- Turns a lead screw's rotation into the travel of a small carriage.
- Carriage: grips the nut in a round pocket, 6 mm across and 3 mm deep, and stops it turning.
- Screw: stainless steel, greased, 3 mm across, root 2 mm; single start, right hand, pitch 1.2 mm, 60° thread angle, groove floor 0.35 mm wide.
- Fitting: run on by hand from the screw's tip, motor-side end first.
- Load along the screw: 1 N while moving at 18 mm/s, 2 N in a knock.
- Free play along the screw: 0.11 mm at most.
- Indoor use, 0 to 40 °C.
- Quantity: 200,000 a year.

Brass C360 runs well on greased stainless steel and cuts cleanly, so the nut is faced, drilled, threaded and parted from 6 mm bar in one chucking. The pocket sets the outside, 6 × 3 mm, with 0.15 mm chamfers.

The 2.2 mm bore and 3.1 mm groove bottom clear the screw's root and crest, so only the flanks touch. The groove is cut 0.09 mm wider than the screw's ridge: free running, and inside the 0.11 mm allowed.

Less the countersink, 2.7 mm of full thread remain, or 2.25 turns, with flanks 0.4 mm deep. Under 2 N the pressure is about 2 / (π × 2.6 × 0.4 × 2.25) = 0.27 MPa, which is light for brass. A 90° countersink, 2.8 mm wide, at the motor-side end helps the thread to start.

CAD program (CadQuery, mm):

```python
"""Nut."""

import cadquery as cq
from math import radians, tan

ROOT_D = 2
PITCH = 1.2
ROOT_FLAT = 0.35
THREAD_ANGLE = 60
NUT_D, NUT_L, EDGE = 6, 3, 0.15
NUT_BORE, NUT_ROOT_D, NUT_MOUTH, BACKLASH = 2.2, 3.1, 2.8, 0.09
FLANK = tan(radians(THREAD_ANGLE / 2))
NUT_FLAT = PITCH - ROOT_FLAT - (NUT_ROOT_D - ROOT_D) * FLANK + BACKLASH


def thread_groove(floor_d, open_d, floor_w, first, length):
    """The turns of a right-hand groove that passes +x at z = first, and runs out at both ends of the length."""
    floor, mouth = floor_d / 2, open_d / 2 + (open_d - floor_d) / 20
    mouth_w = floor_w + 2 * abs(mouth - floor) * FLANK
    turn = (
        cq.Workplane("XZ")
        .polyline([(floor, -floor_w / 2), (mouth, -mouth_w / 2), (mouth, mouth_w / 2), (floor, floor_w / 2)])
        .close()
        .sweep(cq.Wire.makeHelix(PITCH, PITCH, floor), isFrenet=True)
    )
    return [turn.translate((0, 0, first + i * PITCH)) for i in range(-1, round(length / PITCH) + 1)]


groove = thread_groove(NUT_ROOT_D, NUT_BORE, NUT_FLAT, 0, NUT_L)
nut = (
    cq.Workplane("XY")
    .circle(NUT_D / 2)
    .extrude(NUT_L)
    .edges("%CIRCLE")
    .chamfer(EDGE)
    .faces(">Z")
    .workplane(origin=(0, 0, NUT_L))
    .cskHole(NUT_BORE, NUT_MOUTH, 90)
)
for turn in groove:
    nut = nut.cut(turn)

result = nut
```
